The charging port of a mobile robot needs a support on the chassis plate. Take the plate's top as height zero, the robot's centre line as the middle, and the port's flat back as the front plane.

The port is fixed by two M4 screws from the front, 45 to each side at height 56. Behind it, two M5 studs stick out 18 to each side at height 46, and a sensor's plug sits in the middle at 63. Thick cables reach the studs from above and must touch no edge. They need a place to be tied at about 48 to one side, at heights of 70 and 86.

The plate has two M5 threads, 52 to each side and 13 behind the plane. The cover's inside is at 111. A dock pushes the port back with 40 N at height 46. Build rate: 2,000 a year.

The dock's push tries to fold the bracket at its feet: 40 N x 46 mm = 1.84 N m. Two feet, each 16 wide in 2 mm steel, take it at 1,840 / 21.3 = 86 MPa. Aluminium would also hold but would give way three times as far, and the contacts should stay put.

The face is a plate 120 wide that reaches up to 94. A notch 70 wide, open at the top, starts at height 26. Studs, plug and cables pass through it, and the cables can leave upward without crossing an edge. The two uprights left beside it are 25 wide. Each holds an M4 press nut for the port, and one takes the cable ties above it.

The feet turn backward, with 5.5 holes for M5, so the screws are reached from above. The blank is laser cut, bent and zinc plated.

The model, in CadQuery:

```python
"""Port bracket. Its face lies in XY with Y up; the contacts' studs pass through the notch."""

import cadquery as cq

SHELL_Z = 10
WALL = 3
BASE_Z = SHELL_Z + WALL
BASE_T = 3
DECK_Z = BASE_Z + BASE_T
SHEET, FOOT_W = 2, 20  # the inner bend radius is one thickness
CLINCH = {3: (4.2, 6.3, 1.5), 4: (5.4, 7.9, 2), 5: (6.4, 8.7, 2)}  # press nuts: shank, body, height
PORT_SCREW_Y = 45
PORT_SCREW_Z = 72
PORT_BRACKET, PORT_NOTCH, PORT_FOOT_W, PORT_FOOT_X = (120, 94), (70, 68), 16, 13
CLEAR = {3: 3.4, 4: 4.5, 5: 5.5}  # ISO 273 medium
SIDES = (1, -1)
PORT_FOOT_Y = (PORT_BRACKET[0] - PORT_FOOT_W) / 2

width, height = PORT_BRACKET
notch = cq.Workplane("XY", origin=(0, height - PORT_NOTCH[1], -SHEET)).box(
    *PORT_NOTCH, SHEET, centered=(True, False, False)
)
bracket = (
    cq.Workplane("XY", origin=(0, 3 * SHEET, -SHEET))
    .box(width, height - 3 * SHEET, SHEET, centered=(True, False, False))
    .cut(notch)
    .edges("|Z and (not <Y)")
    .fillet(4)
)

foot = (
    cq.Workplane("YZ")
    .moveTo(4 * SHEET, 0)
    .lineTo(2 * SHEET, 0)
    .tangentArcPoint((0, -2 * SHEET), relative=False)
    .lineTo(0, -FOOT_W - 1)
    .lineTo(SHEET, -FOOT_W - 1)
    .lineTo(SHEET, -2 * SHEET)
    .tangentArcPoint((2 * SHEET, -SHEET), relative=False)
    .lineTo(4 * SHEET, -SHEET)
    .close()
    .extrude(PORT_FOOT_W / 2, both=True)
)
for s in SIDES:
    bracket = bracket.union(foot.translate((s * PORT_FOOT_Y, 0, 0)))

bracket = (
    bracket.copyWorkplane(cq.Workplane("XY"))
    .pushPoints([(s * PORT_SCREW_Y, PORT_SCREW_Z - DECK_Z) for s in SIDES])
    .hole(CLINCH[4][0])
    .copyWorkplane(cq.Workplane("XZ"))
    .pushPoints([(s * PORT_FOOT_Y, -PORT_FOOT_X) for s in SIDES])
    .hole(CLEAR[5])
)

result = bracket
```
